The propeller of a pool robot's pump needs a duct round it.

- Datum: the pump's axis; z 0 is the roof that the duct stands on, z up, in mm.
- Propeller: 56 across, blades from z 12 to z 28, 2,800 rpm, about 15 m³ an hour upward.
- The roof has a 78 mm hole round the axis. Posts under it, at x ±34, y ±28, take 3.5 screws.
- A finger guard sits on the duct's top, rises 5.5 above it, and must clip on and come off again. Its skirt hangs round the duct down to z 34.7; inside it is a lip, 62 across, with a square upper edge at z 40.6. Above the guard, at z 54.4, begins the lid's outlet, 59.2 wide.
- Pump pressure 0.05 bar: about 13 N along the axis.
- Constantly wet, chlorinated.
- 20,000 a year.

Blade clearance sets the bore. It is 58.4 at the foot and 57.4 at the top, which leaves about 1 mm round the 56 mm propeller: small enough to limit back-flow, large enough for grit and moulding error. The taper is the mould's draft.

- The top lies at z 47.7, so that the guard ends just under the lid's outlet.
- The inlet edge is rounded, R 4.5, so that water coming from the side follows the wall into the blades.
- An 82 mm flange, 2.5 thick, covers the roof's 78 mm hole. Four feet reach out from it to the screws.
- Near the top two short beads, 10 wide and opposite each other, hold the guard. They measure 62.8 across on a tube of 61.8, and overlap the guard's lip by 0.4. Two jaws of the mould form them. Their underside slopes at 30° to the axis, from 61.8 across at z 40.7 to 62.8 at z 41.6, so that the lip can ride over it; under a square one the guard would clip on but not pull off again. A bead all round would have to stretch the whole skirt at once, by 0.8 on 62, which takes hundreds of newtons. With two, the guard is tipped off one side at a time, and the lip need give only 0.3.
- PP, injection moulded: it is indifferent to chlorine, cheap, and stiff enough as a ring for 13 N. The wall goes from 3 at the foot to 1.9 at the top.

The model, in build123d:

```python
"""Pump tower: the duct round the propeller. The pump's axis is x = y = 0; z counts from the ground under the robot, so the roof, z 0 in the brief, is at z 166.8 here."""

import math
from build123d import *

WALL = 2.5
CLEAR = {2.9: 3.4, 3.5: 4.1, 4.2: 4.8}  # clearance hole
DUCT_D = 58
TOWER_Z, TOWER_TOP_Z, TOWER_FEET = 166.8, 214.5, [(x, y) for x in (34, -34) for y in (28, -28)]
HOOD_HOLE_D = 78
CUT = Mode.SUBTRACT


def tan(degrees):
    return math.tan(math.radians(degrees))


def spot(axis, h, u, v):
    """The point at h along an axis; u and v are the other two coordinates, in the order x, y, z."""
    return Vector({"x": (h, u, v), "y": (u, h, v), "z": (u, v, h)}[axis])


def rect(u0, u1, v0, v1, r=0):
    return [(u0, v0, r), (u1, v0, r), (u1, v1, r), (u0, v1, r)]


def outline(axis, h, corners, grow=0):
    """A sketch at h along an axis: corners (u, v) or (u, v, radius), offset outward by grow."""
    flat = [Vector(c[0], c[1]) for c in corners]
    hand = math.copysign(1, sum(a.cross(b).Z for a, b in zip(flat, flat[1:] + flat[:1])))
    place, bends = lambda p: spot(axis, h, p.X, p.Y), []
    for k, corner in enumerate(corners):
        into, out = (flat[k] - flat[k - 1]).normalized(), (flat[(k + 1) % len(flat)] - flat[k]).normalized()
        turn = math.atan2(into.cross(out).Z, into.dot(out))
        p = flat[k] + Vector(into.Y + out.Y, -into.X - out.X) * (hand * grow / (1 + into.dot(out)))
        r = max(corner[2] + grow * hand * math.copysign(1, turn), 0.3) if corner[2:] and corner[2] else 0
        leg = r * math.tan(abs(turn) / 2)
        bends.append([p - into * leg, p + (out - into).normalized() * (r / math.cos(turn / 2) - r), p + out * leg] if r else [p])
    edges = []
    for bend, after in zip(bends, bends[1:] + bends[:1]):
        edges += [Edge.make_three_point_arc(*map(place, bend))] if bend[1:] else []
        edges += [Edge.make_line(place(bend[-1]), place(after[0]))] if (after[0] - bend[-1]).length > 1e-5 else []
    return Face(Wire(edges))


def stack(axis, corners, levels):
    """A ruled loft of one outline through levels (h, grow)."""
    return Solid.make_loft([outline(axis, h, corners, grow).outer_wire() for h, grow in levels], ruled=True)


def prism(axis, corners, a, b, draft=0, grow=0):
    """An outline extruded from a to b, narrowing by draft degrees."""
    if draft:
        return stack(axis, corners, [(a, grow), (b, grow - abs(b - a) * tan(draft))])
    return Solid.extrude(outline(axis, a, corners, grow), spot(axis, b - a, 0, 0))


def turned(axis, at, profile):
    """A revolve about an axis through at, of the closed profile (h, diameter[, corner radius])."""
    section = outline("y", 0, [(p[1] / 2, p[0], *p[2:]) for p in profile])
    way = {"x": Plane.YZ, "y": Plane((0, 0, 0), (0, 0, 1), (0, 1, 0)), "z": Plane.XY}[axis]
    return Solid.revolve(Pos(spot(axis, 0, *at)) * way.location * section, 360, Axis(spot(axis, 0, *at), spot(axis, 1, 0, 0)))


def stepped(axis, at, *steps):
    """A solid round body through steps (h, diameter)."""
    return turned(axis, at, [(steps[0][0], 0), *steps, (steps[-1][0], 0)])


def pin(axis, at, a, b, d, draft=0):
    """A boss or hole, d across at a, narrowing toward b by draft degrees."""
    return stepped(axis, at, (a, d), (b, d - 2 * abs(b - a) * tan(draft)))


d, z, top = DUCT_D, TOWER_Z, TOWER_TOP_Z
# One of the two beads that hold the guard; its underside slopes at 30 degrees to the axis, so that the guard comes off again
bead = turned("z", (0, 0), [(top - 7.4, d + 3.3), (top - 6.1, d + 4.8), (top - 4, d + 3.3)]) & prism("z", rect(-5, 5, 25, 35), top - 8, top - 3)
with BuildPart() as tube:
    add(turned("z", (0, 0), [(z, d + 10), (z, HOOD_HOLE_D + 4), (z + WALL, HOOD_HOLE_D + 4), (z + WALL, d + 6.4, 3), (top - 14, d + 4.2), (top - 4, d + 3.6), (top, d + 3.2), (top, d - 0.6), (z, d + 0.4, 4.5)]))
    add([prism("z", rect(34, 49, -5, 5, 4), z, z + WALL, 1).rotate(Axis.Z, math.degrees(math.atan2(y, x))) for x, y in TOWER_FEET])
    add([bead, bead.rotate(Axis.Z, 180)])
    add([pin("z", p, z - 1, z + 4, CLEAR[3.5]) for p in TOWER_FEET], mode=CUT)

result = tube.part
```
